In a robot joint's brake, a steel pin springs up into the path of a turning star and stops it. This part guides the pin. Heights are from the floor of its seat, a 9 mm hole, 7 mm deep, in an aluminium plate.
- Pin: 5.94 mm across. Its thick part lies between 0.5 and 9.2 when down, and rises 3 mm.
- Star: 2 mm thick, underside at 9.9 or higher. Its arms end 1.5 mm short of the pin's axis and come from one side.
- Released, the star must pass without touching, also when springs press it 0.2 mm lower.
- An arm strikes the pin sideways, square to its own length, with about 170 N or more.
- No lubrication in service; the pin must never stick.
- 3000 a year.

The pin is struck at the height of the star, above the plate. A bush that ended at the plate would leave it as a bare cantilever. So this one stands up 5.5 mm and is 12.5 mm long, which covers the pin's thick part even when it is raised to 12.2 mm.

The star's arms need a way past. Above 9.3 mm the bush is milled away on the star's side, to a flat 1 mm from the axis. That leaves 0.6 mm under the arms and 0.5 mm before their tips. More than half the ring remains, and it backs the pin on both sides, where the blow pushes it.

Phosphor bronze runs dry against steel. The bush is turned with a 6 mm bore, 0.06 mm wider than the pin, and 9.03 mm outside for a press fit. Pressing it in closes the bore by about 0.016 mm within the plate, which leaves the pin about 0.044 mm of play there, and it still slides freely. Chamfers of 0.3 mm lead it into its seat, and tumbling removes burrs that could catch the pin.

The part in CadQuery (millimetres):

```python
"""Pin bush. It guides the whole barrel of the brake pin, and backs it where the star strikes; the star's tips pass its flat."""

import cadquery as cq

PIN_D = 6
PIN_STEM = 2
PIN_BUSH_D, PIN_BUSH_GRIP, PIN_BUSH_STEP, PIN_BUSH_LENGTH = 9, 0.03, 9.3, 12.5
STANDING = (True, True, False)

bush = (
    cq.Workplane("XY")
    .circle((PIN_BUSH_D + PIN_BUSH_GRIP) / 2)
    .circle(PIN_D / 2)
    .extrude(PIN_BUSH_LENGTH)
    .edges("%CIRCLE")
    .chamfer(0.3)
)

flat = cq.Workplane("XY", origin=(-(PIN_STEM + PIN_BUSH_D) / 2, 0, PIN_BUSH_STEP)).box(
    PIN_BUSH_D, 2 * PIN_BUSH_D, PIN_BUSH_LENGTH, centered=STANDING
)

result = bush.cut(flat)
```
